Shot falls up to 4 m through a hose to each blast wheel and has to turn into the wheel's axis. The spout that does this also clamps the wheel's control cage. We need 160 a year, eight for each machine.

Take the outer face of the housing's front plate as datum. The cage's flange lies on it, 180 mm across and 12 mm thick, with a bore of 110 mm. Two M10 threads in the plate lie opposite each other on a 220 mm circle. The spinning impeller's mouth, 74 mm across, is 20 mm inside the datum and must not be touched.

The hose has a 60 mm bore and needs 45 mm of straight grip for itself and its clip. It meets the spout at 75° to the wheel's axis. The flow is 3.6 kg/s of steel shot. A fitter slackens the two bolts to aim the cage, so both must be reachable with the hose on.

A bent passage, a clamping flange and a spigot in one piece call for a casting. I use GJL-300 grey iron, sand cast on its side round a bent core. Shot that has fallen 4 m comes at up to √(2 × 9.81 × 4) = 9 m/s, so the bend's life is to be tested.

The pipe is 60 mm outside to suit the hose, with a 6 mm wall. It bends 75° and ends in 70 mm of straight, enough for the 45 mm grip.

Toward the wheel the bore opens from 48 to 66 mm, still inside the impeller's 74 mm mouth, and stops 3 mm short of it. A 107 mm spigot guides the spout into the cage.

Two ears press on the cage's flange. They lie square to the bend; in line with it, the pipe would stand in front of one bolt. The flange's back falls from the parting toward both ears, so that the pattern draws. Seat and spigot are milled, and the ears drilled and spot-faced.

CAD program (CadQuery, mm):

```python
"""Feed spout. Its two ears clamp the cage's flange against the case.

x runs along the wheel's axis, toward the wheel. The datum, the outer face of the housing's front plate, lies at x = -100.
"""

from math import cos, radians, sin
import cadquery as cq

CLEAR = {6: 6.6, 8: 9, 10: 11, 12: 13.5, 16: 17.5, 20: 22}  # ISO 273 clearance holes
IMPELLER_L = 80
CAGE_BORE = 110
CAGE_FLANGE_T = 12
CASE_HALF = 100
SPOUT_CIRCLE, SPOUT_FLANGE_T, SPOUT_R, SPOUT_BEND, SPOUT_L = 220, 14, 70, 75, 70
SPOUT_BORE, SPOUT_NECK, SPOUT_SPIGOT, SPOUT_NOSE, SPOT_FACE = 48, 14, CAGE_BORE - 3, -IMPELLER_L - 3, 28
SPOUT_FACE = -CASE_HALF - CAGE_FLANGE_T - SPOUT_FLANGE_T
HOSE_BORE = 60


def turned(profile):
    """A revolved profile of (diameter, place along the X axis)."""
    points = [(x, d / 2) for d, x in profile]
    return cq.Workplane("XY").polyline(points).close().revolve(360, (0, 0, 0), (1, 0, 0))


def spout_pipe(d):
    """The bend from the neck, then the straight spigot."""
    start, bend = SPOUT_FACE - SPOUT_NECK, radians(SPOUT_BEND)
    elbow = (
        cq.Workplane("YZ", origin=(start, 0, 0))
        .circle(d / 2)
        .revolve(SPOUT_BEND, (0, SPOUT_R, 0), (1, SPOUT_R, 0))
    )
    bend_end = cq.Plane(
        origin=(start - SPOUT_R * sin(bend), 0, SPOUT_R * (1 - cos(bend))),
        xDir=(0, 1, 0),
        normal=(-cos(bend), 0, sin(bend)),
    )
    return elbow.union(cq.Workplane(bend_end).circle(d / 2).extrude(SPOUT_L))


SPOUT_TIP = SPOUT_CIRCLE / 2 + 20
SPOUT_FLANGE = [(0, -84), (SPOUT_TIP, -18), (SPOUT_TIP, 18), (0, 84), (-SPOUT_TIP, 18), (-SPOUT_TIP, -18)]
SPOUT_THROAT = [(0, SPOUT_FACE - SPOUT_NECK), (SPOUT_BORE, SPOUT_FACE - SPOUT_NECK), (66, SPOUT_NOSE), (0, SPOUT_NOSE)]


def spout_body():
    """The flange's back falls from the parting toward both ears."""
    seat, ridge = SPOUT_FACE + SPOUT_FLANGE_T, SPOUT_FACE - SPOUT_NECK / 2
    wedge = (
        cq.Workplane("XY")
        .polyline([(seat, -SPOUT_TIP), (seat, SPOUT_TIP), (SPOUT_FACE - 1, SPOUT_TIP), (ridge, 0), (SPOUT_FACE - 1, -SPOUT_TIP)])
        .close()
        .extrude(SPOUT_TIP, both=True)
    )
    flange = (
        cq.Workplane("YZ", origin=(ridge, 0, 0))
        .polyline(SPOUT_FLANGE)
        .close()
        .extrude(seat - ridge)
        .edges("|X").edges("<Z or >Z").fillet(75)
        .edges("|X").edges("<Y or >Y").fillet(12)
        .intersect(wedge)
    )
    spigot = (
        turned([(0, SPOUT_FACE - SPOUT_NECK), (HOSE_BORE, SPOUT_FACE - SPOUT_NECK), (HOSE_BORE, ridge - 4), (HOSE_BORE + 26, SPOUT_FACE),
                (SPOUT_SPIGOT, seat), (SPOUT_SPIGOT, SPOUT_NOSE), (0, SPOUT_NOSE)])
        .edges(cq.selectors.NearestToPointSelector((ridge - 4, 0, 0)))
        .fillet(5)
    )
    return flange.union(spigot).union(spout_pipe(HOSE_BORE))


result = (
    spout_body()
    .cut(turned(SPOUT_THROAT))
    .cut(spout_pipe(SPOUT_BORE))
    .copyWorkplane(cq.Workplane("ZY", origin=(SPOUT_FACE - SPOUT_NECK, 0, 0)))
    .pushPoints([(0, SPOUT_CIRCLE / 2), (0, -SPOUT_CIRCLE / 2)])
    .cboreHole(CLEAR[10], SPOT_FACE, SPOUT_NECK)
)
```
